Everything electrical in a small desk robot is mounted on this part, wired, then slid into the body from behind. Sizes in mm: y back from its front plane, z from the desk.

- Bore: floor z 2; corners R9.5 about (±11, 11.5), flanks R29.36 about (∓8.86, 11.5), crown R16 about (0, 21.5).
- Ribs in the bore: 5 wide at (±15.4, 20), out to the flanks; 2 wide, 1.8 high, at 30° each side of the crown.
- Body's 1.6 pilots at (±16, 14.8), 4.8 deep.
- Screws, all alike: thread-forming, 2 x 8, heads 3.8 across.
- Display board, 1.2 thick, against y 0; 2.2 holes at (±10.35, 6.6 and 29.6); parts behind it within 13 width.
- Main board 36 x 21.4 x 1.6, underside z 9.4, front edge y 1.4, 2.2 holes at x ±7.8, y 19.2. Its USB plug takes 20 N in, out or upward.
- Curved electrode, inner R15.45 about (0, 21.5), y 1.4 to 16.4.
- Cover: rim 1.6 wide from y 21.25, plate from y 22.05, grooved to y 23.05 for the main board's rear edge.
- 300 yearly.

I start from a frame 1.4 mm thick that follows the bore with 0.25 mm of play and is notched for its ribs. It is printed in PLA on the display's seat, so everything behind it grows upward.

An opening of 15.2 x 26.6 mm clears the display's parts, and four 5 mm bosses take its screws. Two rails with slots 1.9 mm high guide the main board until its front edge meets the frame, which takes the plug's push.

For the pull and the upward tug, a saddle under the socket gives the board a bed 7.6 mm long and two screws. Its front rises at 45°, so it needs no support, and its tail passes over the cover's rim. Pads 3.8 mm thick carry the screws into the body.

A spine 6 mm wide, curved to R15.4, leaves 0.05 mm for glue under the electrode.

The part in FreeCAD (millimetres):

```python
"""Carrier."""

import math
import FreeCAD as App
import Part
from FreeCAD import Vector

WIDTH, HEIGHT, DEPTH = 45, 39.5, 30.4
CORNER_R, CROWN_R = 11.5, 18
BASE_HALF = WIDTH / 2 - CORNER_R
CROWN_Z = HEIGHT - CROWN_R
FLANK_R = (WIDTH / 2 + CROWN_R) / 2 + (CROWN_Z - CORNER_R) ** 2 / (WIDTH - 2 * CROWN_R)
CROWN_ANGLE = math.degrees(math.atan2(CROWN_Z - CORNER_R, FLANK_R - WIDTH / 2))  # where flank and crown meet
WINDOW_Z = 16.1
WINDOW_LIP = 1
WALL = 2
THIN_WALL = 1.4
PLAY, LEAD_IN, LAYER = 0.25, 0.4, 0.2
INSERT_INSET = WALL + PLAY  # carrier and cover slide in the shell
PILOT_D = 1.6
PILOT_DEPTH = 7.6
CLEAR_D = 2.4
BOSS_D = 5
COVER_SCREW_X, COVER_SCREW_Z = 15.4, 20
COVER_T = 2.4
COVER_H = 3.2
LIP_W = 1.6
CROWN_RIB_W, CROWN_RIB_H, CROWN_RIB_ANGLE = 2, 1.8, 30  # seats for the cover's top, each side of the ridge
SEAT_Y = DEPTH - COVER_H
PANE_T = 1
TAPE_T = 0.1
GASKET_T = 1.5
GASKET_SQUEEZE = 0.5
PANE_Y = WINDOW_LIP + TAPE_T
GLASS_Y = PANE_Y + PANE_T + GASKET_T - GASKET_SQUEEZE
OLED_W = 24.7
OLED_H = 27
OLED_T = 1.2
OLED_TOP = 11.5
OLED_GLASS_T = 1.65
OLED_HOLE_EDGE = 2
OLED_HOLES = [(side * (OLED_W / 2 - OLED_HOLE_EDGE), up) for side in (-1, 1) for up in (OLED_TOP - OLED_HOLE_EDGE, OLED_TOP - OLED_H + OLED_HOLE_EDGE)]
DISPLAY_SCREWS = [(x, WINDOW_Z - up) for x, up in OLED_HOLES]  # the module stands on its head
OLED_BOARD_Y, OLED_MIDDLE_Z = GLASS_Y + OLED_GLASS_T, WINDOW_Z - OLED_TOP + OLED_H / 2
CARRIER_Y = OLED_BOARD_Y + OLED_T
END_PLAY = 0.2  # between the trough and the cover's lip
CARRIER_L = SEAT_Y - END_PLAY - CARRIER_Y
FRAME_T = 1.4
TROUGH_TOP = COVER_SCREW_Z - BOSS_D / 2 - PLAY  # its sides run under the shell's screw ribs
OPENING_W, OPENING_H, OPENING_R = 15.2, 26.6, 1
SLOT_DEPTH, SLOT_PLAY = 1, 0.3
SADDLE_L, SADDLE_END = 8, DEPTH - COVER_T - PLAY - CARRIER_Y  # bed for the board under the USB socket
SPINE_W, SPINE_T = 6, 2.6
PAD_T = 3.8
CARRIER_SCREW_X, CARRIER_SCREW_Z = 16, 14.8
CARRIER_SCREWS = [(side * CARRIER_SCREW_X, CARRIER_SCREW_Z) for side in (-1, 1)]
BOARD_W = 36
BOARD_T = 1.6
BOARD_Z = 9.4
BOARD_SCREW_X = 7.8
BOARD_SCREW_Y = 17.8
BOARD_SCREWS = [(side * BOARD_SCREW_X, BOARD_SCREW_Y) for side in (-1, 1)]
SLOT_W, SLOT_H = BOARD_W + 2 * SLOT_PLAY, BOARD_T + SLOT_PLAY
SADDLE_PILOT_DEPTH = BOARD_Z - INSERT_INSET  # through the trough's floor
ELECTRODE_L = 15
ELECTRODE_T = 0.3
GLUE_LINE = 0.05
ELECTRODE_R = CROWN_R - INSERT_INSET - ELECTRODE_T  # inside

BACK = Vector(0, 1, 0)


def arc(x, z, radius, start, sweep):
    """An arc about (x, z) in the plane y = 0, its angles in degrees."""
    angles = [math.radians(start + sweep * part) for part in (0, 0.5, 1)]
    return Part.Arc(*[Vector(x + radius * math.cos(a), 0, z + radius * math.sin(a)) for a in angles]).toShape()


def outline(inset, y, length):
    """The body's section, moved inward by inset, running back from y."""
    section = Part.Face(Part.Wire([
        Part.LineSegment(Vector(-BASE_HALF, 0, inset), Vector(BASE_HALF, 0, inset)).toShape(),
        arc(BASE_HALF, CORNER_R, CORNER_R - inset, -90, 90),
        arc(WIDTH / 2 - FLANK_R, CORNER_R, FLANK_R - inset, 0, CROWN_ANGLE),
        arc(0, CROWN_Z, CROWN_R - inset, CROWN_ANGLE, 180 - 2 * CROWN_ANGLE),
        arc(FLANK_R - WIDTH / 2, CORNER_R, FLANK_R - inset, 180 - CROWN_ANGLE, CROWN_ANGLE),
        arc(-BASE_HALF, CORNER_R, CORNER_R - inset, 180, 90),
    ]))
    return section.translated(BACK * y).extrude(BACK * length)


def with_mirrored(shape):
    """The shape and its twin on the other side of x = 0."""
    return [shape, shape.mirror(Vector(0, 0, 0), Vector(1, 0, 0))]


def screw_ribs(width):
    """The two ribs that take the cover's screws, running out through the flanks."""
    rib = Part.makeCylinder(width / 2, FRAME_T, Vector(COVER_SCREW_X, 0, COVER_SCREW_Z), BACK)
    rib = rib.fuse(Part.makeBox(WIDTH / 2 - COVER_SCREW_X, FRAME_T, width, Vector(COVER_SCREW_X, 0, COVER_SCREW_Z - width / 2)))
    return with_mirrored(rib)


def crown_ribs(gap):
    """The two ribs under the crown, larger by gap, running out through the wall."""
    ribs = []
    for angle in (90 - CROWN_RIB_ANGLE, 90 + CROWN_RIB_ANGLE):
        rib = Part.makeBox(CROWN_RIB_H + WALL, FRAME_T, CROWN_RIB_W + 2 * gap,
                           Vector(CROWN_R - WALL - CROWN_RIB_H - gap, 0, -CROWN_RIB_W / 2 - gap))
        rib.rotate(Vector(0, 0, 0), Vector(0, -1, 0), angle)
        rib.translate(Vector(0, 0, CROWN_Z))
        ribs.append(rib)
    return ribs


def countersunk(point, direction, radius, sink_radius, depth):
    """A hole from point along direction, with a 90 degree countersink."""
    hole = Part.makeCylinder(radius, depth, point, direction)
    return hole.fuse(Part.makeCone(sink_radius, radius, sink_radius - radius, point, direction))


# The face that carries the display lies at y = 0 and the trough runs to +y
rail_x, floor_z, lip_z = BOARD_W / 2 - SLOT_DEPTH, INSERT_INSET + THIN_WALL, INSERT_INSET + LIP_W + PLAY
carrier = outline(INSERT_INSET, 0, CARRIER_L)
carrier = carrier.makeChamfer(LEAD_IN, [e for e in carrier.Edges if e.CenterOfMass.y < 0.01])

# Behind the frame only the trough and its two slotted rails stay; the board lies on the slots' lower sides
rails = [Part.makeBox(WIDTH, CARRIER_L, SLOT_H + 2 * THIN_WALL, Vector(x, FRAME_T, BOARD_Z - THIN_WALL))
         for x in (-rail_x - WIDTH, rail_x)]
room = outline(INSERT_INSET + THIN_WALL, FRAME_T, CARRIER_L).cut(rails)
above = Part.makeBox(WIDTH, CARRIER_L, HEIGHT, Vector(-WIDTH / 2, FRAME_T, TROUGH_TOP))
slot = Part.makeBox(SLOT_W, CARRIER_L, SLOT_H, Vector(-SLOT_W / 2, FRAME_T, BOARD_Z))
carrier = carrier.cut([room, above, slot]).removeSplitter()
mouths = [e for e in carrier.Edges
          if abs(e.CenterOfMass.y - CARRIER_L) < 0.01 and e.BoundBox.ZLength < 0.01
          and BOARD_Z - PLAY < e.CenterOfMass.z < BOARD_Z + SLOT_H + PLAY]
carrier = carrier.makeChamfer(LEAD_IN, mouths)

# Frame: room for the module's parts and flex, and notches for the shell's ribs
opening = Part.makeBox(OPENING_W, FRAME_T, OPENING_H, Vector(-OPENING_W / 2, 0, OLED_MIDDLE_Z - OPENING_H / 2))
opening = opening.makeFillet(OPENING_R, [e for e in opening.Edges if e.BoundBox.YLength > FRAME_T / 2])
carrier = carrier.cut([opening] + screw_ribs(BOSS_D + 2 * PLAY) + crown_ribs(PLAY)).removeSplitter()

# Pads for the screws into the shell's collar
pad_z = CARRIER_SCREW_Z - BOSS_D / 2
pad = Part.makeBox(WIDTH / 2, PAD_T - FRAME_T, TROUGH_TOP - pad_z, Vector(CARRIER_SCREW_X - BOSS_D / 2, FRAME_T, pad_z))
pad = pad.common(outline(INSERT_INSET + PLAY, FRAME_T, PAD_T - FRAME_T))
carrier = carrier.fuse(with_mirrored(pad)).removeSplitter()
carrier = carrier.cut([countersunk(Vector(x, PAD_T, z), -BACK, CLEAR_D / 2, CLEAR_D / 2 + LAYER, PAD_T)
                       for x, z in CARRIER_SCREWS])

# Saddle under the USB socket: its front rises at 45 degrees, and its tail passes over the cover's lip
saddle_half = BOARD_SCREW_X + BOSS_D / 2
profile = [(SADDLE_END - SADDLE_L - (BOARD_Z - floor_z), floor_z), (CARRIER_L, floor_z), (CARRIER_L, lip_z), (SADDLE_END, lip_z),
           (SADDLE_END, BOARD_Z - LEAD_IN), (SADDLE_END - LEAD_IN, BOARD_Z), (SADDLE_END - SADDLE_L, BOARD_Z)]
saddle = Part.Face(Part.makePolygon([Vector(-saddle_half, y, z) for y, z in profile + profile[:1]]))
carrier = carrier.fuse(saddle.extrude(Vector(2 * saddle_half, 0, 0))).removeSplitter()
carrier = carrier.cut([countersunk(Vector(x, FRAME_T + y, BOARD_Z), Vector(0, 0, -1), PILOT_D / 2, PILOT_D / 2 + LEAD_IN, SADDLE_PILOT_DEPTH)
                       for x, y in BOARD_SCREWS])

# Spine, curved for the electrode
spine = Part.makeCylinder(ELECTRODE_R - GLUE_LINE, ELECTRODE_L, Vector(0, FRAME_T, CROWN_Z), BACK)
spine = spine.common(Part.makeBox(SPINE_W, ELECTRODE_L, CROWN_R,
                                  Vector(-SPINE_W / 2, FRAME_T, CROWN_Z + ELECTRODE_R - GLUE_LINE - SPINE_T)))

# Bosses for the display's screws
bosses = [Part.makeCylinder(BOSS_D / 2, PILOT_DEPTH - FRAME_T, Vector(x, FRAME_T, z), BACK) for x, z in DISPLAY_SCREWS]
carrier = carrier.fuse([spine] + bosses).removeSplitter()
carrier = carrier.cut([countersunk(Vector(x, 0, z), BACK, PILOT_D / 2, PILOT_D / 2 + LEAD_IN, PILOT_DEPTH)
                       for x, z in DISPLAY_SCREWS])

result = carrier.removeSplitter()
Part.show(result)
```
